Please design the front cover of a monitor's short neck. Datum: the tilt axis; y to the rear, z up. A plane through the axis falls 39 degrees to the rear (u down it, v square to it, upward). In mm.

- The deck lies at z = -32.5. The rear cover meets yours at v = 0.
- Inside: bracket cheeks out to x = ±50.3, front edges at y = 9. Hinge plates at x = ±45.3 to 47.3 have front edges from (y 8.8, z -28.5) up to (6.7, -11), then run forward to (0, -8.5).
- Outside: tilting arms from x = ±53.8. Between them and the hinge plates lie washers up to 16 across, round the axis. The tilting tube's lower edge comes to y = 1.2, z = -14.2.
- A steel tongue's underside is at v = 4. Tapping screws, 2.9 x 13, come through it at x = ±28, u = 18.
- A loom 5 thick runs up under the tongue and must be gripped.

No load but handling. 100,000 a year.

With only handling loads, this is a moulded ABS shell, painted, with 2 mm walls. It parts at the sloping seam and is drawn square to it, so bosses and rib point the same way as the screws.

It is 106 mm wide, which leaves 0.8 mm to the tilting arms and about 0.7 mm to the bracket's cheeks at the seam. The front wall leans 6 degrees forward, following the hinge plates' edges, and stays nearly 3 mm behind the tube. It stops at z = -12.5, as the plates pass over it on their way to the axis. The side walls go 4 mm higher, to 0.5 mm below the hinge's washers.

Two 6 mm bosses reach the tongue at v = 4, so the screws clamp cover and tongue together. A rib between them ends 4.6 mm from the tongue and squeezes the 5 mm loom by 0.4 mm.

The foot flares slightly and stops 0.4 mm above the deck, so that it never carries the neck.

The model, in FreeCAD:

```python
"""Neck front: origin on the tilt axis, y along the brief's u and z along its v.

The wedges are first drawn level, from an origin on the desk under the middle of the base; there the tilt axis lies at AXIS_Y, AXIS_Z.
"""

import FreeCAD as App
import Part
from FreeCAD import Vector
from math import radians, tan

WALL = 2
SIDES = (1, -1)
PILOT = 2.3
BOSS = 6
LOOM_T = 5
DECK_Z = 26
AXIS_Y = -12.3
AXIS_Z = 58.5
NECK_W, NECK_FRONT, NECK_LEAN, NECK_SLOPE, NECK_BACK = 106, -6.2, 6, 39, 8
NECK_SEAM, NECK_FOOT = 0.4, DECK_Z + 0.4
NECK_TOP = 50
NECK_SCREWS = [(s * 28, 18) for s in SIDES]  # x, and down the slope
STEEL_T = 2
WEB_Z = NECK_BACK - WALL


def lean(depth, angle):
    return abs(depth) * tan(radians(angle))


def to_neck(wedge):
    """Into the neck's frame: y down the seam, z out of the neck's back."""
    return wedge.translated(Vector(0, -AXIS_Y, -AXIS_Z)).rotated(Vector(0, 0, 0), Vector(1, 0, 0), NECK_SLOPE)


def pad(w, h, tip, root, draft):
    """A drafted block along z, w by h at its tip."""
    grow = lean(tip - root, draft)
    x, y = w / 2 + grow, h / 2 + grow
    block = Part.makeWedge(-x, 0, -y, -h / 2, -w / 2, x, abs(tip - root), y, h / 2, w / 2)
    turn = 90 if tip > root else -90
    return block.rotated(Vector(0, 0, 0), Vector(1, 0, 0), turn).translated(Vector(0, 0, root))


def pegs(d, tip, root):
    """Drafted bosses or cored holes along z at the screws, d across at their tips."""
    return Part.makeCompound([
        Part.makeCone(
            d / 2 + lean(tip - root, 0.6), d / 2, abs(tip - root),
            Vector(x, y, root), Vector(0, 0, tip - root),
        )
        for x, y in NECK_SCREWS
    ])


def neck_front_body():
    top = Vector(-NECK_W, NECK_FRONT - lean(NECK_TOP - DECK_Z, NECK_LEAN), NECK_TOP)
    foot = Vector(-NECK_W, NECK_FRONT - lean(3.4, NECK_LEAN), NECK_FOOT + 3)
    toe = Vector(-NECK_W, NECK_FRONT - 1.1, NECK_FOOT)
    # the arc leaves the front tangentially, its middle halfway between tangent and chord
    tangent = (foot - top).normalize()
    chord = (toe - foot).normalize()
    reach = (toe - foot).Length / 2 / (1 + tangent.dot(chord))
    middle = foot + (tangent + chord) * reach
    blend = Part.Arc(foot, middle, toe).toShape()  # blend into the deck
    sides = Part.makePolygon([
        toe,
        Vector(-NECK_W, 50, NECK_FOOT),
        Vector(-NECK_W, 50, NECK_TOP),
        top,
        foot,
    ])
    wedge = Part.Face(Part.Wire([blend] + sides.Edges)).extrude(Vector(2 * NECK_W, 0, 0))
    body = to_neck(wedge).common(pad(NECK_W - 2 * lean(30, 0.6), 150, -30, -NECK_SEAM, 0.6))
    # the front's two upright corners, with the blend at their feet
    corners = [
        e for e in body.Edges
        if abs(e.CenterOfMass.x) > 50 and e.CenterOfMass.y < 30 and e.CenterOfMass.z < -5
    ]
    return body.makeFillet(1.8, corners)


wall_top = NECK_TOP - 4
room_top = NECK_TOP + 10  # above the tips of the bosses
inner = NECK_FRONT + WALL
outline = [
    (inner, DECK_Z), (50, DECK_Z), (50, room_top), (-15, room_top), (-15, wall_top),
    (inner - lean(wall_top - DECK_Z, NECK_LEAN), wall_top), (inner, DECK_Z),
]
profile = Part.makePolygon([Vector(-NECK_W, y, z) for y, z in outline])
wedge = to_neck(Part.Face(profile).extrude(Vector(2 * NECK_W, 0, 0)))
room = wedge.common(pad(NECK_W - 2 * WALL - 2 * lean(30, 0.6), 150, -30, 0, 0.6))

# this rib clamps the loom against the bracket's tongue
rib = pad(2 * NECK_SCREWS[0][0], 1.1, WEB_Z - STEEL_T - LOOM_T + 0.4, -20, 0.6).translated(Vector(0, NECK_SCREWS[0][1], 0))
# the bosses and the rib stand on the inside of the front wall
posts = rib.fuse(pegs(BOSS, WEB_Z - STEEL_T, -20)).common(wedge)

result = (
    neck_front_body()
    .cut(room)
    .fuse(posts)
    .removeSplitter()
    .cut(pegs(PILOT - 0.25, -10, WEB_Z - STEEL_T))
)
Part.show(result)
```
